Two of a toy drone's four rotors turn anticlockwise, seen from above, and need this propeller. Datum: rotor axis, z from the ground; mm.

- Drive sleeve: round to z 48.9, then 4.4 across with two flats 3.4 apart, up to z 51.3. It takes a 1.7 x 5 screw from above, head 3.2 x 1.4.
- Hub cap: 9.7 across, with a skirt 6.8 across and 2.4 deep. Beads 0.15 high on its legs lie 1.9 below the rim. It must snap in, and lift off with a fingernail.
- Lift 0.38 N at 5,150 rpm for no more than 5.1 mNm; top speed about 6,700 rpm.
- The next rotor's axis is 155 away, with an equal disc.
- Pod below: top at z 45.5.
- It will strike grass, walls and fingers.
- 200,000 a year.

Polypropylene bends where a stiffer plastic would snap, and it is kinder to fingers, so the propeller is moulded in it as one piece. But the blades' edges are only about 0.8 mm thick, and at top speed the tips run at 49 m/s: left square, their sharp corners would cut a finger. So the upper and lower corners of every edge, round the tips too, have a radius of 0.3 mm. Even then a turning rotor can hurt a finger or an eye.

The neighbour's disc limits the radius to about 77 mm. I stop at 70, which leaves nearly 15 mm between the tips. The two blades are widest, about 18 mm, at a radius of about 22 mm, and narrow toward the tip. Their pitch falls from about 15° at radius 24 to 13° at radius 60, and their thickness from 1.3 to 0.9 mm. The lowest edge passes about 3.6 mm above the pod. Lift and torque are still to be measured.

The hub is 9.5 mm across. Its socket fits the sleeve's flats with 0.05 mm a side, so they carry the torque, and the screw only clamps a 1 mm web.

Above the web, the cap's seat widens by 0.15 mm a side into a groove for the beads, shallow enough to spring off the core. A notch of 3 x 0.7 mm in the rim admits the fingernail.

The part in CadQuery (millimetres):

```python
"""Propeller A."""

import math
import cadquery as cq

THIN = 1.0
GAP, LEAD = 0.1, 0.3  # play across the sleeve, both sides together; lead-in
CLEAR_D = 1.9
SLEEVE_D = 4.4
SLEEVE_FLATS = 3.4
SLEEVE_TOP_Z = 51.3
BLADE_ROWS = [
    (0, 4.2, 53.6, -4.6, 50.8, 1.3), (12, 6.8, 53.9, -7.8, 49.8, 1.2), (24, 8.1, 54.0, -9.3, 49.4, 1.1),
    (36, 7.3, 54.0, -8.5, 49.8, 1.0), (48, 6.4, 53.9, -7.6, 50.4, 1.0), (60, 5.5, 53.8, -6.7, 51.0, 0.9),
    (72, 4.6, 53.7, -5.8, 51.6, 0.9)]
BLADE_PLAN = [(1, 3.9), (20, 8.4), (70, 4.7), (70, -6), (19, -9.8), (1, -3.9)]
BLADE_EDGE, BLADE_CAMBER, BLADE_TIP_R, BLADE_KNEE_R = 0.75, 0.05, 2.5, 25
BLADE_ROUND = 0.3  # on the upper and lower corners of every edge, which may strike a finger
PROP_HUB_D = 9.5
PROP_Z0 = 49
PROP_Z1 = 54.8
CAP_SEAT_D = 6.8
BEAD = 0.15
BEAD_DEPTH = 1.9
PRY_W, PRY_H = 3, 0.7  # a notch for a nail under the cap's rim


def level(z):
    return cq.Workplane("XY", origin=(0, 0, z))


def turned(points):
    """A profile of (r, z), revolved about Z."""
    return cq.Workplane("XZ").polyline(points).close().revolve(360, (0, 0, 0), (0, 1, 0))


def flatted(d, flats, z):
    x, y = math.sqrt(d ** 2 - flats ** 2) / 2, flats / 2
    return (
        level(z)
        .moveTo(-x, -y)
        .lineTo(x, -y)
        .threePointArc((d / 2, 0), (x, y))
        .lineTo(-x, y)
        .threePointArc((-d / 2, 0), (-x, -y))
        .close()
        .val()
    )


def blade_line(row, lift):
    """Three points across a blade, beyond both edges: on its upper face (lift 1), its middle (0) or its lower face (-1)."""
    _, y0, z0, y1, z1, thick = row
    chord, slope = y0 - y1, (z0 - z1) / (y0 - y1)
    return [
        (y0 + 1, z0 + slope - 0.15 + lift * BLADE_EDGE / 2),
        ((y0 + y1) / 2, (z0 + z1) / 2 + chord * BLADE_CAMBER + lift * thick / 2),
        (y1 - 1, z1 - slope - 0.15 + lift * BLADE_EDGE / 2),
    ]


def blade():
    sections = []
    for row in BLADE_ROWS:
        upper, lower = blade_line(row, 1), blade_line(row, -1)
        sections.append(
            cq.Workplane("YZ", origin=(row[0], 0, 0))
            .moveTo(*lower[0])
            .lineTo(*upper[0])
            .threePointArc(upper[1], upper[2])
            .lineTo(*lower[2])
            .threePointArc(lower[1], lower[0])
            .close()
            .val()
        )
    planform = level(PROP_Z0 - 2).polyline(BLADE_PLAN[::-1]).close().extrude(10)
    planform = planform.edges("|Z").edges(">X").fillet(BLADE_TIP_R)
    planform = planform.edges("|Z").filter(lambda e: 10 < e.Center().x < 30).fillet(BLADE_KNEE_R)
    part = planform.intersect(cq.Workplane(obj=cq.Solid.makeLoft(sections)))
    # all corners but those of the root, which lies inside the hub
    return part.edges("not |Z").filter(lambda e: e.Center().x > 2).fillet(BLADE_ROUND)


def make_propeller_a():
    """Turns anticlockwise, seen from above."""
    socket = cq.Solid.makeLoft(
        [
            flatted(SLEEVE_D + GAP + i, SLEEVE_FLATS + GAP + i, z)
            for z, i in ((PROP_Z0, 2 * LEAD), (PROP_Z0 + LEAD, 0), (SLEEVE_TOP_Z, 0))
        ],
        True,
    )
    r, floor = CAP_SEAT_D / 2, SLEEVE_TOP_Z + THIN
    cap_seat = turned([
        (0, floor), (r + BEAD, floor), (r + BEAD, PROP_Z1 - BEAD_DEPTH),
        (r, PROP_Z1 - BEAD_DEPTH + 2 * BEAD), (r, PROP_Z1 - LEAD), (r + LEAD, PROP_Z1), (0, PROP_Z1)])
    hub = turned([
        (0, PROP_Z0), (PROP_HUB_D / 2 - 0.7, PROP_Z0), (PROP_HUB_D / 2 - 0.15, PROP_Z0 + 0.6),
        (PROP_HUB_D / 2, PROP_Z1), (0, PROP_Z1)])
    clearance = level(PROP_Z0).circle(CLEAR_D / 2).extrude(PROP_Z1 - PROP_Z0)
    notch = cq.Workplane("XY", origin=(0, -PROP_HUB_D, PROP_Z1 - PRY_H)).box(
        PRY_W, PROP_HUB_D, PRY_H, centered=(True, False, False))
    one_blade = blade()
    return (
        hub
        .union(one_blade)
        .union(one_blade.rotate((0, 0, 0), (0, 0, 1), 180))
        .cut(cq.Workplane(obj=socket))
        .cut(cap_seat)
        .cut(clearance)
        .cut(notch)
    )


result = make_propeller_a()
```
